The autopilot of a spraying drone sits in an aluminium box that must keep out rain and chemicals. The box needs a cover.

- The box is 150 × 220 mm outside, with corners of 10 mm radius and walls 4 mm thick.
- Four M4 threads lie in its corners, on a rectangle of 134 × 204 mm.
- A foam gasket, 3 mm thick, follows the walls. Spacers at the screws stop the cover when the foam is squeezed to 2 mm.
- At that squeeze the foam pushes back with about 0.05 MPa. It must stay squeezed midway between screws as well.
- All cables and the air vent pass through the box's sides.
- It will be opened for service. 20 a year.

The long edges decide this part, since 204 mm of gasket lies between two screws. On a 4 mm wall the foam pushes with 0.2 N/mm. If half the cover's width works with each edge, a 3 mm aluminium plate bows about 0.4 mm, and 0.6 mm of the 1 mm squeeze remains. A 2 mm plate would bow 1.3 mm if the foam kept up its full push. But the foam eases as the plate lifts, so the plate would settle at about 0.6 mm: the seal would not open, but would keep only 0.4 mm of squeeze. Reckoned the same way, the 3 mm plate keeps 0.7 mm, and that margin against spray is worth its extra 90 g.

So the cover is a flat 3 mm sheet of 5052-H32, which resists the spray and is anodised for more. Flat means no folds or ribs to machine, and the foam meets a smooth face.

The outline repeats the box, 150 × 220 mm with 10 mm corners, so no ledge collects water or catches a sleeve. Four 4.5 mm holes take the M4 screws with some play. Laser cutting makes everything in one pass, and tumbling takes off the burr that might cut the foam.

The part in CadQuery (millimetres):

```python
"""Avionics lid."""

import cadquery as cq

CLEAR = {3: 3.4, 4: 4.5, 5: 5.5, 6: 6.6, 8: 9, 10: 10.5, 12: 12.5}
AVIONICS = (150, 220, 50)
AVIONICS_ROUND = 10
AVIONICS_BOSS = 7
AVIONICS_LID = 3

thickness = AVIONICS_LID

result = (
    cq.Workplane("XY")
    .box(AVIONICS[0], AVIONICS[1], thickness, centered=(True, True, False))
    .edges("|Z")
    .fillet(AVIONICS_ROUND)
    .faces(">Z")
    .workplane(origin=(0, 0, thickness))
    .rarray(AVIONICS[0] - 2 * AVIONICS_BOSS - 2, AVIONICS[1] - 2 * AVIONICS_BOSS - 2, 2, 2)
    .hole(CLEAR[4])
)
```
